A toy robot's legs are fixed to its side rails by pins that a child pushes in from outside. Take the floor of the recess in the leg as zero. The recess is 5.1 mm across and 1.3 mm deep, and the pin may not stand out of it. From zero a 3.0 mm hole runs 3.2 mm through the leg, with its mouth chamfered to 3.8 mm. It goes on for 5.4 mm through the rail and opens to 3.06 mm at the far end, 8.6 mm from zero. Behind that is open space, but at 12.0 mm the face of a turning gear passes. Leg and rail are ABS. The pin must hold in play, go in with less than 50 N, and let go at a pull of about 20 N so that the kit can be rebuilt. Each robot takes four, which makes 800,000 a year.

A pin that must hold, yet come out again by hand, needs a snap with a sloping back.

- **Head:** 4.8 mm across and 1.2 mm high. It covers the 3.8 mm chamfer and lies 0.1 mm below the leg's face. Fingers can't grip it there, so the pin is drawn by pulling the leg off the rail, which lifts the head.
- **Shank:** 2.95 mm, so it slips through both pieces even if their holes are slightly out of line.
- **Tip:** split into two prongs, each with a barb 0.3 mm proud that catches at 8.6 mm. The barb's 45 degree back takes up differences in thickness and lets the pin go when pulled. The tip ends at 9.8 mm, 2.2 mm short of the gear.
- **Material:** each prong is a segment of the round shank, with its outer side 0.57 mm from the neutral axis. It strains by 3 × 0.57 × 0.3 / 3.8² = 3.6% on the way in, which suits acetal.

It is injection moulded lying down, with the mould opening along the slit, so neither slit nor barbs need a slide.

The part in build123d (millimetres):

```python
"""Leg pin. z = 0 is the floor of the leg's recess, on which the head bears; the shank points to -z."""

import math
from build123d import *

DRAFT = 0.7
HOLE = 3
PIVOT = 3.8
SLIP = 0.05
BARB, BARB_W, TIP, SPLIT, PRONG = 0.3, 1.6, 1.2, 3.5, 1  # each pin ends in two barbed prongs
PRONG_SPRUNG = 0.05
LEAD_IN = 0.4
HEAD_D = 4.8
FLAT_HEAD = 1.2
SINK = 1.3
RAIL_T = 2
RAIL_BOSS = 3.4
LEG_T = 4.5


def disc(d, *centres):
    with BuildSketch() as sketch:
        with Locations(*(centres or [(0, 0)])):
            Circle(d / 2)
    return sketch.sketch


def outline(points, corner=0):
    with BuildSketch() as sketch:
        clockwise = sum(a[0] * b[1] - a[1] * b[0] for a, b in zip(points, [*points[1:], points[0]])) < 0
        Polygon(*(points[::-1] if clockwise else points), align=None)
        if corner:
            fillet(sketch.vertices(), corner)
    return sketch.sketch


def oblong(x0, x1, y0, y1, corner=0):
    return outline([(x0, y0), (x1, y0), (x1, y1), (x0, y1)], corner)


def rise(sketch, z0, z1, draft=DRAFT, mode=Mode.ADD):
    """Extrudes a sketch from height z0 to z1; the draft narrows it on the way."""
    root = Plane((0, 0, z0), z_dir=(0, 0, z1 - z0))
    solids = extrude(sketch.moved(Location((0, 0, z0))), amount=abs(z1 - z0), dir=root.z_dir, mode=Mode.PRIVATE).solids()
    if draft:
        solids = [solid.draft([face for face in solid.faces() if abs(face.normal_at().Z) < 0.5], root, draft) for solid in solids]
    add(solids, mode=mode)


def turned(profile, mode=Mode.ADD):
    """Revolves a (radius, z) profile about z."""
    revolve(Plane.XZ * outline(profile), Axis.Z, mode=mode)


def peg(d, z0, z1, centres=((0, 0),)):
    """A straight peg from its root z0 to its chamfered tip z1."""
    way = math.copysign(1, z1 - z0)
    rise(disc(d, *centres), z0, z1 - way * LEAD_IN, 0)
    with Locations(*[Location((x, y, z1 - way * LEAD_IN / 2), (90 - 90 * way, 0, 0)) for x, y in centres]):
        Cone(d / 2, d / 2 - 0.3, LEAD_IN)


def ridge(profile):
    """Two opposite lands, toward +x and -x, from a (radius, z) profile."""
    ring = revolve(Plane.XZ * outline(profile), Axis.Z, mode=Mode.PRIVATE)
    add(ring & Box(20, BARB_W, 200, mode=Mode.PRIVATE))


def slit(hole, z0, z1, prong=PRONG):
    """Parts a shank into two prongs; the slit runs through along y."""
    half = hole / 2 - prong
    extrude(Plane.XZ * oblong(-half, half, z0, z1, 0.4), amount=hole, both=True, mode=Mode.SUBTRACT)


def barbs(hole, catch, way, split=SPLIT, prong=PRONG):
    """A split tip that clicks in behind the end of a hole. Its ramp of 45 degrees takes up the tolerances,
    and lets go at a pull of about 20 N, since the kit is taken apart for its other figures."""
    r = hole / 2
    peg(hole, catch - way * 0.2, catch + way * TIP)
    ridge([(x, catch + way * z) for x, z in ((PRONG / 4, 0), (r, 0), (r + BARB, BARB), (r + BARB, BARB + 0.15), (r - 0.2, TIP), (PRONG / 4, TIP))])
    slit(hole, catch - way * split, catch + way * 2 * TIP, prong)


def barbed_peg(hole, root, catch, split=SPLIT, prong=PRONG):
    """The solid shank slips through its holes; only the ends of the prongs are tight."""
    way, shank, land = math.copysign(1, catch - root), (hole - SLIP) / 2, (hole + PRONG_SPRUNG) / 2
    turned([(0, root), (shank, root), (shank, catch - way * 1.5), (land, catch - way * 1.1), (land, catch), (0, catch)])
    barbs(hole, catch, way, split, prong)


def pin_head(d, height):
    turned([(0, 0), (d / 2, 0), (d / 2, height - 0.4), (d / 2 - 0.4, height), (0, height)])


height = FLAT_HEAD
catch = LEG_T - SINK + RAIL_T + RAIL_BOSS
journal = 0

with BuildPart() as piece:
    pin_head(HEAD_D, height)
    if journal:
        rise(disc(PIVOT), 0, -journal, 0)
    barbed_peg(HOLE, -journal, -catch)

result = piece.part
```
